The tip of a 100x oil objective needs a tiny cell for its first two lenses. Depths run inward from the objective's front face.

The cell sits in the objective's barrel, whose opening is 4.2 mm for the first 0.5 mm and 5 mm behind that. The first lens is a half-ball, 1.78 mm across and 0.88 mm high, with its flat side outward at 0.15 mm. The second is a meniscus, 3.57 mm across and 1.4 mm high, whose outward rim rests at 0.85 mm. A doublet of 4.97 mm rests on the cell's inner end at 2.35 mm.

The specimen lies 0.35 mm in front of the face, in oil of index 1.515, and the aperture is 1.25; do not clip that cone. Oil must not get in. A slide may push on the tip with 2.4 N. Quantity: 2,000 a year.

Brass turns cleanly at this size, and both lens seats can be bored in one chucking, which keeps them in line. The cell is blackened against stray light.

The half-ball sits in a 1.8 mm bore behind a lip 0.15 mm thick. The cone's half angle is asin(1.25 / 1.515) = 55.6 degrees. At the lens's flat, 0.5 mm from the specimen, the light is 2 x 0.5 x tan 55.6 = 1.46 mm across, so the lip opens to 1.5 mm.

Behind it the bore widens to 2.9 mm for the spreading beam, then to 3.6 mm for the meniscus, whose rim rests on the step. The last part is 4.1 mm.

Outside, 4.97 mm steps down to 4.15 mm and seats on the barrel's shoulder, with the tip flush. Cement holds and seals it. Over the 1.85 mm long land, 2.4 N shears it at 2.4 / (π x 4.97 x 1.85) = 0.08 MPa.

The model, in FreeCAD:

```python
"""Front cell. z runs outward from the objective's mounting shoulder; the front face is at z = 44.65, so a depth in the brief is 44.65 - z."""

import FreeCAD as App
import Part
from FreeCAD import Vector


def spin(profile):
    """A solid turned about Z from corners (radius, z)."""
    points = [Vector(r, 0, z) for r, z in profile]
    face = Part.Face(Part.makePolygon(points + points[:1]))
    return face.revolve(Vector(0, 0, 0), Vector(0, 0, 1), 360)


def steps(start, *lengths):
    """One side of a turned profile: from z = start, each (diameter, z where it ends)."""
    ends = [start] + [z for d, z in lengths]
    return [(d / 2, z) for (d, z1), z0 in zip(lengths, ends) for z in (z0, z1)]


def hollow(outer, inner):
    return outer + inner[::-1]


LENS_SEATS = {4: [2.2], 10: [18.4, 36], 40: [37.3, 40.3, 44.2], 100: [40.2, 42.3, 43.8, 44.5]}  # by power; each group focuses at z = 45
OIL_SHOULDER = 44.15
OIL_TIP = 44.65
FRONT_CELL = hollow(steps(LENS_SEATS[100][1], (4.97, OIL_SHOULDER), (4.15, OIL_TIP)),  # of the 100x: seats its meniscus and, behind a lip, its half ball
                    steps(LENS_SEATS[100][1], (4.1, 43.2), (3.6, LENS_SEATS[100][2]), (2.9, 44.4), (1.8, LENS_SEATS[100][3]), (1.5, OIL_TIP)))

result = spin(FRONT_CELL)
Part.show(result)
```
